Design the cap that closes a brush holder on a DC motor. A fitter removes it with a screwdriver to change the brush.

Datum is the holder's outer face, flat over 26.7 by 25.2 mm; depths go inward. In its middle is a live brass sleeve, 18 mm across, threaded M15 × 1 to 10 mm depth and 14 mm wide below that. A brass contact disc, 13.5 mm across, lies with its upper face at 10.9 mm depth. Its stem, 5.2 mm across, rises to 1.0 mm depth. The cap must press the disc down firmly, as it passes 3 A lasting and 30 A for an instant.

The sleeve is at up to 180 V and must not be touchable. Coolant splashes the outside, and the holder reaches 100 °C. The pad round it is 33 mm wide. Yearly need: 12,000.

The cap has to insulate, stay hard at 100 °C and carry a thread under constant load. Phenolic does all three, where a thermoplastic would creep and loosen the contact. It is compression moulded with a plain plug, and the thread is cut afterwards, so the mould needs no unscrewing core.

The plug reaches 11.15 mm below the head and meets the disc while the head still stands 0.25 mm off the holder. The screwing force therefore goes into the contact and not into the rim. An 8 mm hollow clears the disc's stem.

The thread is 5.25 mm long and ends 1 mm before the sleeve's thread does.

The head is 28 mm across and covers the sleeve. A groove 1.35 deep in its underside holds a 20 × 2 O-ring. With the 0.25 gap the ring is squeezed from 2 to 1.6, or 20 %. The groove's inner wall is 20.4 mm, so the ring is stretched 2 % and stays in the cap. The slot, 12 by 1.6 mm, takes a screwdriver.

The part in build123d (millimetres):

```python
"""Brush cap.

z = 0 is the underside of its head, which stands 0.25 mm outside the holder's outer face when screwed home; z points outward.
DISC_SEAT and CAP_THREAD_TO are heights from a plane that lies KEY_T below the holder's outer face.
"""

import math
from build123d import *

KEY_T = 3
DISC_SEAT = -9.5
CAP_M = 15
CAP_THREAD_TO = -7
CAP_GAP = 0.25
CAP_D, CAP_RIM, CAP_H = 28, 2.2, 4.5
CAP_SLOT = (12, 1.6, 1.5)
CAP_GLAND_DEPTH = 1.35
CAP_RELIEF_W = 4
CAP_NOSE_D = 13.4
CAP_CORE_D = 8
CAP_GLAND_D, CAP_GLAND_W = 20.4, 2.5  # the ring is stretched 2 % on the groove's inner wall, and stays in the cap
DISC_T = 1.6
CAP_TIP, CAP_THREAD_END = DISC_SEAT + DISC_T - KEY_T - CAP_GAP, CAP_THREAD_TO + 1 - KEY_T - CAP_GAP
CAP_PLUG = dict(core=(CAP_CORE_D, CAP_TIP), nose=(CAP_NOSE_D, CAP_TIP, 0.3), nose_root=(CAP_NOSE_D, CAP_THREAD_END), thread=(CAP_M, CAP_THREAD_END, 0.6),
                thread_end=(CAP_M, -CAP_RELIEF_W), relief=(CAP_NOSE_D, -CAP_RELIEF_W), neck=(CAP_NOSE_D, 0), centre=(0, 0), core_centre=(0, -0.5), core_end=(CAP_CORE_D - 0.5, -0.5))


def broken(before, corner, after):
    """A corner of a section as (radius, z, arc radius) points: itself, or both ends of its chamfer or radius."""
    here = Vector(corner[0] / 2, corner[1])
    if len(corner) < 3:
        return [(here.X, here.Y, 0)]
    back, on = ((Vector(p[0] / 2, p[1]) - here).normalized() for p in (before, after))
    reach = corner[2] if corner[2] > 0 else -corner[2] / math.tan(math.radians(back.get_angle(on)) / 2)
    start, end = here + back * reach, here + on * reach
    return [(start.X, start.Y, 0), (end.X, end.Y, math.copysign(corner[2], back.cross(on).Z) if corner[2] < 0 else 0)]


def section(corners):
    """The half section of a turned piece, in the XZ plane."""
    ring = list(corners.values()) if isinstance(corners, dict) else corners
    points = [p for k, corner in enumerate(ring) for p in broken(ring[k - 1], corner, ring[(k + 1) % len(ring)])]
    with BuildSketch(Plane.XZ) as sketch:
        with BuildLine():
            for (r0, z0, _), (r1, z1, arc) in zip(points, points[1:] + points[:1]):
                if arc:
                    RadiusArc((r0, z0), (r1, z1), arc)
                else:
                    Line((r0, z0), (r1, z1))
        make_face()
    return sketch.sketch


def cap_head():
    """The domed head of a brush cap, with its screwdriver slot and the groove of its O-ring."""
    with BuildPart() as head:
        with BuildSketch(Plane.XZ):
            with BuildLine():
                Polyline((0, CAP_H), (0, 0), (CAP_D / 2, 0), (CAP_D / 2 - 0.1, CAP_RIM))
                TangentArc((0, CAP_H), (CAP_D / 2 - 0.1, CAP_RIM), tangent=(1, 0))
            make_face()
        revolve()
        with BuildSketch(Plane.XY.offset(CAP_H)):
            SlotOverall(*CAP_SLOT[:2])
        extrude(amount=-CAP_SLOT[2], taper=3, mode=Mode.SUBTRACT)
        outer = CAP_GLAND_D + 2 * CAP_GLAND_W
        revolve(section([(CAP_GLAND_D - 0.05, 0), (outer + 0.05, 0), (outer, CAP_GLAND_DEPTH), (CAP_GLAND_D, CAP_GLAND_DEPTH)]), mode=Mode.SUBTRACT)
    return head.part


with BuildPart() as cap:
    add(cap_head())
    revolve(section(CAP_PLUG))

result = cap.part
```
